A running robot's lower leg is hollow and opens lengthwise. This is the left leg's inner side. Datum: knee axis; x rearward, y up, z outward from the mid-plane (mm).

- The outer side meets it at z = 0: M4 screws at (0, -58), (±15.5, -208), (0, -321); 4 mm dowels at (0, -71), (0, -331).
- Knee pulley, face at z = -3.5: slot 12 × 8, 3.3 deep, with an M5 screw, at (-13.1, -32.5).
- A roller of radius 29 turns on the knee axis, z -4 to -16.5. Two ropes leave it front and rear and cross on their way to the ankle.
- Ankle axis, y = -370: bearing 37 × 9 from z = -9.5 inward, loaded with up to 3.2 kN.
- A sensor board covers that bearing: two M2.5 at radius 21.5.
- The foot turns up to 48° either way about the ankle axis: its pulley, radius 32, reaches inward to z = -9, and its bracket, z -14 to 14, starts 33 below the axis.
- Rope adjusters inside, at (±15, -143), and their screws, at (±10, -170), are worked from this side.
- Light; outdoors; 100 a year.

The half must be light, yet hold a bearing true to the knee. I mill it from 7075 plate, from both sides: at 100 a year a casting tool would not pay, and the seat and joint face need machining anyway.

It is a channel 16.5 mm deep with a 2.5 mm skin and side walls. Two windows, 40 × 32 and 36 × 30 mm, let fingers reach the adjusters and a key their screws. Beside them about 96 mm² remains, so 3.2 kN along the leg gives about 33 MPa. The bearing's middle lies 5 mm further inward than that of these strips, and with the half taken alone the bending adds about 46 MPa: about 80 MPa in all, under a fifth of the yield strength of 7075-T6.

The channel starts 80 mm below the knee, clear of the roller. From there a tongue reaches up to the pulley. It lies ahead of the middle, between the two ropes. A tenon 3 mm high fits the pulley's slot and takes side load off the M5 screw.

At the ankle a round boss holds the bearing against a 2 mm lip and takes the sensor's screws. The outer edges have 5 mm radii, which thin the corners between skin and side walls to 1.5 mm. The half is anodised.

CAD program (build123d, mm):

```python
"""Left inner shank half. It starts below the idler, and its tongue is tenoned and screwed to the knee pulley."""

import math
from build123d import *

LEFT, RIGHT = -1, 1
SHANK = 370
SLIP = 0.05
LEAD_IN = 0.4
RING_PRESS = 0.01
PITCH = {2: 0.4, 2.5: 0.45, 3: 0.5, 4: 0.7, 5: 0.8, 6: 1}
ANKLE_BEARING = (20, 37, 9)
ANKLE_SEAT = ANKLE_BEARING[1] - RING_PRESS
LUG_HALF = 5
THIGH_SPLIT = -3.5
SHANK_OUT, SHANK_SKIN, SHANK_EDGE, SHANK_CHEEK, ANKLE_CHEEK = 16.5, 2.5, 5, 10.5, 9.5
SHANK_HEAD_R, SHANK_TOP_W, SHANK_END_W, ANKLE_HUB_R, ANKLE_BOSS = 44, 34, 18, 32, 20.5
SHANK_WALLS, SHANK_HOLE, SHANK_WINDOW = (92, 276), (0, -278, 4), (-8, 8, -309, -290)
SHANK_BOSSES = [(0, -58), (-15.5, -208), (15.5, -208), (0, -321)]
SHANK_DOWELS = [(0, -71), (0, -331)]
TONGUE = [(-21, -21.5), (-19, -40), (-4, -SHANK_WALLS[0]), (4, -SHANK_WALLS[0]), (8, -41.5)]
TENON_R, TENON_ANGLE, TENON_L, TENON_W, TENON_H = 35, -112, 12, 8, 3
ENCODER_R = 24.5
ENCODER_SCREW_R = 21.5
ADJUSTER_LEAN = 11
ADJUSTER_RUN = 165
ADJUSTER_WALL = 8
DOWN = (Align.CENTER, Align.CENTER, Align.MAX)
FLIP = Rot(180, 0, 0)


def polar(radius, degrees, *z):
    return (radius * math.cos(math.radians(degrees)), radius * math.sin(math.radians(degrees)), *z)


def circle_of(count, radius, z=0, start=0, flip=False):
    """Places on a bolt circle, looking up, or down if flipped."""
    return [Rot(0, 0, start + 360 * k / count) * Pos(radius, 0, z) * (FLIP if flip else Pos()) for k in range(count)]


def spots(points, z, flip=False):
    return [Pos(x, y, z) * (FLIP if flip else Pos()) for x, y in points]


def within(place, places):
    return [place * p for p in places]


def corners(sketch):
    """The vertices at which an outline has a kink."""
    kinks = []
    for vertex in sketch.vertices():
        ways = [edge % end for edge in sketch.edges() for end in (0, 1) if (edge @ end - Vector(vertex)).length < 1e-5]
        if abs(ways[0].dot(ways[1])) < 0.9999:
            kinks.append(vertex)
    return kinks


def outline(points=(), radius=0, discs=(), less=(), plane=Plane.XY):
    """A polygon with discs (x, y, r) added and taken away, and all its corners rounded."""
    with BuildSketch() as sketch:
        if points:
            turn = sum(a[0] * b[1] - a[1] * b[0] for a, b in zip(points, [*points[1:], points[0]]))
            Polygon(*(points if turn > 0 else points[::-1]), align=None)
        for group, mode in ((discs, Mode.ADD), (less, Mode.SUBTRACT)):
            for x, y, r in group:
                with Locations((x, y)):
                    Circle(r, mode=mode)
        if radius:
            fillet(corners(sketch.sketch_local), radius)
    return plane * sketch.sketch


def layer(sketch, start, end, mode=Mode.ADD, plane=Plane.XY, taper=0):
    """Extrudes a flat sketch between two heights above a plane."""
    extrude(plane.offset(start) * sketch, end - start, dir=plane.z_dir, taper=taper, mode=mode)


def disc(radius, x=0, y=0):
    return outline(discs=[(x, y, radius)])


def box(x0, x1, y0, y1):
    return [(x0, y0), (x1, y0), (x1, y1), (x0, y1)]


def drilled(d, depth, places):
    with Locations(*places):
        Cylinder(d / 2, depth, align=DOWN, mode=Mode.SUBTRACT)


def coned(d, places, to=1):
    with Locations(*places):
        Cone(to / 2, d / 2, (d - to) / 2, align=DOWN, mode=Mode.SUBTRACT)


def bored(d, depth, places):
    """A seat with its lead-in."""
    drilled(d, depth, places)
    coned(d + 2 * LEAD_IN, places, to=d)


def tapped(size, depth, places, run_on=3):
    """A blind thread, with the core hole running some pitches on."""
    drilled(size, depth, places)
    drilled(size - PITCH[size], depth + run_on * PITCH[size], places)


def taper(top_w, end_w, length, start, end, inset=0):
    """The stretch of a tapering limb between two distances from its upper axis."""
    half = lambda s: top_w + (end_w - top_w) * s / length - inset
    return [(-half(start), -start), (-half(end), -end), (half(end), -end), (half(start), -start)]


TONGUE_SCREW = polar(TENON_R, TENON_ANGLE)


def tenon(play=0, side=LEFT):
    with BuildSketch() as sketch:
        with Locations(Rot(0, 0, 90 - side * (TENON_ANGLE - 90)) * Pos(TENON_R, 0)):
            SlotOverall(TENON_L + play, TENON_W + play, rotation=90)
    return sketch.sketch


def tongue_screw(z, side=LEFT):
    return spots([(-side * TONGUE_SCREW[0], TONGUE_SCREW[1])], z)


def shank_taper(start, end, inset=0):
    return taper(SHANK_TOP_W, SHANK_END_W, SHANK, start, end, inset)


def shank_outline():
    return outline(shank_taper(0, SHANK), 14, discs=[(0, 0, SHANK_HEAD_R), (0, -SHANK, ANKLE_HUB_R)])


def shank_ribs():
    return [outline(box(-5, 5, SHANK_DOWELS[0][1] - 7, SHANK_BOSSES[0][1] + 7), 4.9), outline(box(-LUG_HALF, LUG_HALF, SHANK_DOWELS[1][1] - 5.5, SHANK_BOSSES[-1][1] + 6), 4.9)]


def anchor_rib():
    """A chevron across the outer half, square to both knee ropes, and the web that braces its middle."""
    lean = math.radians(ADJUSTER_LEAN)
    apex, thick = -ADJUSTER_RUN / math.cos(lean), ADJUSTER_WALL / math.cos(lean)
    chevron = outline([(x, apex - abs(x) * math.tan(lean) + up) for x, up in ((-40, 0), (0, 0), (40, 0), (40, thick), (0, thick), (-40, thick))])
    return chevron + outline(box(-1.5, 1.5, apex + 1, SHANK_DOWELS[0][1]))


def tongue():
    """It reaches up between the ankle ropes; at the deepest bend one of them passes its slanted end."""
    return outline(TONGUE, 3.2)


def shank_room(way):
    """The hollow of a half shank, round its ribs and bosses."""
    with BuildSketch() as room:
        add(outline(shank_taper(62, SHANK_WALLS[1] - 8, SHANK_SKIN), less=[(x + math.copysign(3.5, x), y, 7.5) for x, y in SHANK_BOSSES if x]))
        for rib in (shank_ribs()[0], anchor_rib() if way > 0 else tongue()):
            add(rib, mode=Mode.SUBTRACT)
        fillet(corners(room.sketch_local), 3.2)
    return room.sketch


def shank_shell(way):
    """A half of the shank: a channel that ends in a cheek with the 6904 seat."""
    with BuildPart() as shell:
        layer(shank_outline(), way * SHANK_CHEEK, way * SHANK_OUT)
        fillet(shell.edges().group_by(Axis.Z)[-1 if way > 0 else 0], SHANK_EDGE)
        walls = outline(shank_taper(*SHANK_WALLS)) - outline(shank_taper(SHANK_WALLS[1] - 20, SHANK, SHANK_SKIN))
        for sketch in (walls, *shank_ribs(), *[outline(box(-5, 5, -ADJUSTER_RUN, SHANK_DOWELS[0][1]))] * (way > 0)):
            layer(sketch, 0, way * SHANK_CHEEK)
        layer(shank_room(way), 0, way * (SHANK_OUT - SHANK_SKIN), Mode.SUBTRACT)
        layer(outline(box(*SHANK_WINDOW), 3.2) + outline(discs=[SHANK_HOLE]), 0, way * SHANK_OUT, Mode.SUBTRACT)
        layer(disc(ENCODER_R, 0, -SHANK), way * ANKLE_CHEEK, way * ANKLE_BOSS)
        inside = spots([(0, -SHANK)], way * ANKLE_CHEEK, flip=way > 0)
        bored(ANKLE_SEAT, ANKLE_BEARING[2], inside)
        drilled(ANKLE_BEARING[1] - 5, ANKLE_BOSS - ANKLE_CHEEK, inside)
    return shell.part


side = LEFT

with BuildPart() as half:
    add(shank_shell(-1))
    with BuildSketch() as kept:
        add(outline(box(-33, 33, -2 * SHANK, -SHANK_WALLS[0] + 12), 8) + tongue())
        fillet(corners(kept.sketch_local), 3.2)
    layer(kept.sketch, -ANKLE_BOSS, 0, Mode.INTERSECT)
    layer(tongue(), -SHANK_CHEEK, THIGH_SPLIT)
    layer(tenon(), THIGH_SPLIT, THIGH_SPLIT + TENON_H)
    tapped(5, 10, tongue_screw(THIGH_SPLIT + TENON_H))
    tapped(4, 10, spots(SHANK_BOSSES, 0))
    drilled(4 + SLIP, 8, spots(SHANK_DOWELS, 0))
    for window in (box(-20, 20, -159, -127), box(-18, 18, -198, -168)):  # fingers reach the knee's toggles here, and a key their screws
        layer(outline(window, 5), -SHANK_OUT, 0, Mode.SUBTRACT)
    drilled(2.5, ANKLE_BOSS - ANKLE_CHEEK, within(Pos(0, -SHANK), circle_of(2, ENCODER_SCREW_R, -ANKLE_CHEEK)))
    if side == RIGHT:
        mirror(about=Plane.YZ, mode=Mode.REPLACE)

result = half.part
```
